A lock cylinder reaches through a cabinet door. The cap closes the opening behind it, to IP65. Datum: the door's rear face and the opening's centre, on a 2 mm door.

- Opening: 46 mm round, flats 39.4.
- The cylinder's plug is 10.5 above centre. Its 22 mm socket moves with it, and the cylinder reaches 18.8 back. Its cam swings at 15 mm radius.
- Two plastic posts, 7 mm round, 16 either side of centre, end 7.5 back, or 5.5 on a 4 mm door. The cap's screws must clamp the door, not the posts.
- Screws: 3.5 x 19, threaded for 7.5 at the tip, waist 2.5, heads 2.9 high on sealing washers 8 x 0.5. Undone, they must stay in the cap.
- A rubber seal 1.8 wide and 2.5 high lies between cap and door, squeezed by a fifth.
- Room: 60 wide, 38 back. 50,000 a year.

The cap is a moulded PA6-GF30 shell with 2 mm walls, 52 mm round and 45.5 mm across its flats. Its floor lies 19.5 mm back, 0.7 mm clear of the cylinder.

The brim holds the seal in a recess 1 mm deep, and a lip standing 1 mm above the brim meets the door. That leaves 2 mm for a 2.5 mm seal, a squeeze of a fifth however hard the screws are driven.

Two pillars lead the screws to the posts. They end 8 mm back, 0.5 mm short of the posts on the thinnest door, so the screws pull on the door. Each has a collar 1.5 mm thick with a 2.9 mm bore. The screw is driven through it once; after that the 2.5 mm waist slides in the bore and the thread cannot pass. Beyond the collar the hole opens to 3.9 mm for the withdrawn thread. Wells of 8.5 mm take heads and washers.

The part in CadQuery (millimetres):

```python
"""Rear cap. About its middle; Y up, Z towards the door, whose rear face lies at Z = -1.5, on the lip."""

import math

import cadquery as cq

DRAFT, FINE_DRAFT = 1, 0.5
ROOT_R = 0.5
EDGE_R = 0.4
PLAY = 0.2  # of the seal in its recess
DOOR_T = 2  # thinnest door
RIB_T = 1.5
POST_X = 16
POST_D = 7
POST_H = 9.5
CAP_R = 26
CAP_AF = 45.5
CAP_END = -22.5
CAP_WALL, CAP_FLOOR, LIP_W = 2, 1.5, 1  # the lip seats on the door and limits the seal's squeeze
LIP_Z = 0.5 - DOOR_T  # without a door; the thinnest one holds the pillars 0.5 off their posts, so that the screws clamp it
BRIM_W, BRIM_T, BRIM_Z = 2.4, 2.4, -2.5
BULGE_R, BULGE_H, BULGE_L = 7, 0.6, 8.5
SEAL_W = 1.8
SEAL_IN = 0.8
SEAL_SUNK = 1
SCREW_HOLE = 3.9
SCREW_WELL = 8.5
SCREW_SEAT = -18
COLLAR_BORE, COLLAR_T = 2.9, 1.5  # the waist slides 9.5 in it, which frees the thread from its post


def level(z):
    return cq.Workplane("XY", origin=(0, 0, z))


def cap_outline(grow=0):
    return cq.Sketch().circle(CAP_R + grow).rect(CAP_AF + 2 * grow, 4 * CAP_R, mode="i")


def seal_outline(grow=0):
    return cap_outline(BRIM_W - SEAL_IN + grow).vertices().fillet(2 * SEAL_W + grow)


def drafted_cap(top, bottom, grow=0):
    """The cap's outline at the top, narrowing down to the bottom."""
    depth = top - bottom
    end = cap_outline(grow - depth * math.tan(math.radians(DRAFT)))
    return level(top).placeSketch(cap_outline(grow), end.moved(cq.Location((0, 0, -depth)))).loft()


foot, floor, posts = BRIM_Z - BRIM_T, CAP_END + CAP_FLOOR, [(-POST_X, 0), (POST_X, 0)]
cap = level(BRIM_Z).placeSketch(cap_outline(BRIM_W)).extrude(-BRIM_T).edges("<Z").fillet(EDGE_R)
cap = cap.union(drafted_cap(foot, CAP_END)).edges("<Z").fillet(EDGE_R)
bulge_x = CAP_AF / 2 + BULGE_H - BULGE_R
cap = cap.union(
    level(foot).pushPoints([(-bulge_x, 0), (bulge_x, 0)]).circle(BULGE_R).extrude(-BULGE_L, taper=DRAFT)
)
cap = cap.cut(level(BRIM_Z).placeSketch(seal_outline(PLAY / 2)).extrude(-SEAL_SUNK))
cap = cap.union(level(LIP_Z).placeSketch(cap_outline(LIP_W - CAP_WALL)).extrude(foot - LIP_Z))
cap = cap.cut(drafted_cap(LIP_Z, floor, -CAP_WALL).edges("<Z").fillet(2 * ROOT_R))

# pillars that lead the screws to the plastic posts, tied to the wall, with wells for the heads
cap = cap.union(
    level(-POST_H).pushPoints(posts).circle(POST_D / 2 - 0.1).extrude(floor + POST_H, taper=-FINE_DRAFT)
)
rib_x = POST_X + POST_D / 2
cap = cap.union(
    level(-POST_H)
    .pushPoints([(-rib_x, 0), (rib_x, 0)])
    .rect(POST_D / 2, RIB_T)
    .extrude(floor + POST_H, taper=-FINE_DRAFT)
)
cap = cap.union(
    level(SCREW_SEAT + CAP_WALL)
    .pushPoints(posts)
    .circle(SCREW_WELL / 2 + RIB_T)
    .extrude(floor - SCREW_SEAT - CAP_WALL, taper=-DRAFT)
)
cap = cap.cut(
    level(SCREW_SEAT).pushPoints(posts).circle(SCREW_WELL / 2).extrude(CAP_END - SCREW_SEAT, taper=-DRAFT)
)

# each screw is driven through a collar; undone, its thread draws back into the pillar and stops there
cap = cap.cut(
    level(SCREW_SEAT).pushPoints(posts).circle(COLLAR_BORE / 2).extrude(COLLAR_T, taper=-FINE_DRAFT)
)
cap = cap.cut(
    level(SCREW_SEAT + COLLAR_T)
    .pushPoints(posts)
    .circle(SCREW_HOLE / 2)
    .extrude(-POST_H - SCREW_SEAT - COLLAR_T, taper=-FINE_DRAFT)
)

result = cap
```
